- Scale behind a red pointer on the outside of a breaker's box: it shows a line crew whether the breaker is closed or open.
- Datum: the pointer's axis, seen from outside, y up.
- The pointer reaches 105.5 mm and comes to rest 19.3° right of vertical when closed, and 19.3° left when open. Its underside runs 3 mm off the wall.
- Four M4 studs stand on the wall at (±54, 90) and (±54, 136). Each has a foot flange 5.5 mm across and 1 mm high.
- The edge of a service cover lies 63 mm to the right.
- No load but wind. Sun, rain and frost for the breaker's life, -40 to +40 °C; the marks may not fade.
- 600 a year.

Two marks and their signs, I and O, have to stay legible outdoors for decades, so I cut them into the metal instead of printing them. The dial is a 1 mm aluminium sheet, 120 x 60 mm, laser-cut, tumbled and anodised.

Each mark is a groove 30 mm long, 2 mm wide and 0.3 mm deep, which leaves 0.7 mm of sheet. They point at the pointer's axis, 19.3° to either side of vertical, and start at a radius of 107 mm. The pointer ends 1.5 mm before that, so it lines up with a mark and never hides it.

The marks alone don't say which is which: the two are alike, and a crew could take a closed breaker for an open one. So an I (closed) stands beside the right mark and an O (open) beside the left one, seen from outside: 25 mm high, the O 18 mm wide, in strokes 3 mm wide and 0.3 mm deep. They are centred at (24, 124) and (-24, 124) from the pointer's axis, where they stay 7 mm or more from the marks and 8 mm from the pointer's reach.

With 1 mm of thickness the pointer keeps 2 mm of air above the dial. The same 1 mm equals the height of the studs' flanges: the four holes are 6 mm wide, slip over these flanges, and let the sheet lie flat on the wall. The width of 120 mm leaves 3 mm to the service cover.

The model, in build123d:

```python
"""Position dial.

The origin is the middle of the sheet, 113 mm above the pointer's axis.
z = 0 is the outer face, with the marks, so x runs to the left as seen from outside.
"""

from math import asin, atan2, cos, degrees, radians, sin
from build123d import *

def polar(centre, radius, angle):
    return (centre[0] + radius * cos(radians(angle)), centre[1] + radius * sin(radians(angle)))


def heading(a, b):
    return degrees(atan2(b[1] - a[1], b[0] - a[0]))


ZERO = (0, 0)
SIDES = (-1, 1)
WELD_STUD_FLANGE = 5.5
PITCH = 380
POLES = (-PITCH, 0, PITCH)
GAP, WIPE = 13, 3
PIVOT_Z = 200
SHORT_ARM = 45
LONG_ARM = 90
SWING = degrees(asin((GAP + WIPE) / 2 / SHORT_ARM))  # half the swing of the breaker's levers, which move the pointer
LINK_STROKE = (GAP + WIPE) * LONG_ARM / SHORT_ARM
CRANK_PIVOTS = [(x - SHORT_ARM, PIVOT_Z) for x in POLES]
LEVER_PIVOT = (82, PIVOT_Z)
LINK_PINS = [polar(p, LONG_ARM, SWING - 90) for p in (*CRANK_PIVOTS, LEVER_PIVOT)]
LINK_Z = LINK_PINS[0][1]
POINTER = (-198, 157)
POINTER_PIN = (POINTER[0] + LINK_STROKE / 2, LINK_Z)
POINTER_WAY = heading(POINTER_PIN, POINTER)
POINTER_L = 104
DIAL = (POINTER[0], 270)
DIAL_SIZE = (120, 60)
DIAL_T = 1
DIAL_HOLES = [(a * 54, b * 23) for a in SIDES for b in SIDES]
SIGN_X, SIGN_Y = 24, 11  # middle of the O; the I stands as far to the other side
SIGN_W, SIGN_H, SIGN_STROKE = 18, 25, 3


def less(point, origin):
    return (point[0] - origin[0], point[1] - origin[1])


def pierce(d, *places):
    """Round holes in the sketch that is being drawn."""
    with Locations(*(places or [ZERO])):
        Circle(d / 2, mode=Mode.SUBTRACT)


def panel(size, thickness, hole, places, window=None, corner=3):
    with BuildPart() as sheet:
        with BuildSketch():
            RectangleRounded(*size, corner)
            if window:
                RectangleRounded(*window, 5, mode=Mode.SUBTRACT)
            pierce(hole, *places)
        extrude(amount=thickness)
    return sheet.part


def make_rating_plate():
    return panel(DIAL_SIZE, DIAL_T, WELD_STUD_FLANGE + 0.5, DIAL_HOLES)


with BuildPart() as dial:
    add(make_rating_plate())
    with BuildSketch():
        for way in (POINTER_WAY, 180 - POINTER_WAY):  # closed, open
            with Locations(polar(less(POINTER, DIAL), POINTER_L + 18, way)):
                Rectangle(30, 2, rotation=way)
        with Locations((-SIGN_X, SIGN_Y)):  # I, closed: on the right as seen from outside
            Rectangle(SIGN_STROKE, SIGN_H)
        with Locations((SIGN_X, SIGN_Y)):  # O, open
            SlotOverall(SIGN_H, SIGN_W, rotation=90)
            SlotOverall(SIGN_H - 2 * SIGN_STROKE, SIGN_W - 2 * SIGN_STROKE, rotation=90, mode=Mode.SUBTRACT)
    extrude(amount=0.3, mode=Mode.SUBTRACT)

result = dial.part
```
